Splinters and splashed water must stay out of a mains switch box, to IP44, at the joint between box and lid. Both rims are 80 x 104 mm outside with 10 mm corners and walls 2.5 mm thick, and four 8 mm posts at 66 x 90 mm centres stand level with the rims and carry 3.5 mm screws that close the joint to 1.4 mm. The lid comes off for wiring and repair, and the yearly need is 1,500.

Moulded rims are never quite flat, so the seal has to be soft and take up unevenness at low screw force. Closed-cell EPDM foam does that and doesn't soak up water. At 2 mm thick it is squeezed by 30 percent in the 1.4 mm joint.

The ring follows the rims' outside and is 4 mm wide. That covers the 2.5 mm walls with 1.5 mm to spare inside and is wide enough to cut and handle without tearing.

Round each post it widens to an 11 mm pad with a 4 mm hole. The screws then hold the gasket in place while the lid goes on, and the foam seals round each of them. It is cut flat with a rule die, a cheap tool at this volume.

The part in FreeCAD (millimetres):

```python
"""Lid gasket."""

import FreeCAD as App
import Part
from FreeCAD import Vector

BOX_W = 80
BOX_H = 104
BOX_R = 10
BOX_POSTS = (66, 90)
POST_R = 4
LID_GASKET_W = 4
LID_GASKET_T = 2


def rounded_plate(width, height, radius):
    plate = Part.makeBox(width, height, LID_GASKET_T, Vector(-width / 2, -height / 2, 0))
    upright = [e for e in plate.Edges if e.BoundBox.ZLength > LID_GASKET_T / 2]
    return plate.makeFillet(radius, upright)


def post_discs(radius):
    discs = []
    for x in (-BOX_POSTS[0] / 2, BOX_POSTS[0] / 2):
        for y in (-BOX_POSTS[1] / 2, BOX_POSTS[1] / 2):
            disc = Part.makeCylinder(radius, LID_GASKET_T, Vector(x, y, 0))
            if x < 0:
                # keep the seam on the outer side, inside the frame
                disc.rotate(Vector(x, y, 0), Vector(0, 0, 1), 180)
            discs.append(disc)
    return discs


gasket = rounded_plate(BOX_W, BOX_H, BOX_R)
gasket = gasket.cut(
    rounded_plate(BOX_W - 2 * LID_GASKET_W, BOX_H - 2 * LID_GASKET_W, BOX_R - LID_GASKET_W)
)
gasket = gasket.fuse(post_discs(POST_R + 1.5)).removeSplitter()
gasket = gasket.cut(post_discs(2))

result = gasket
Part.show(result)
```
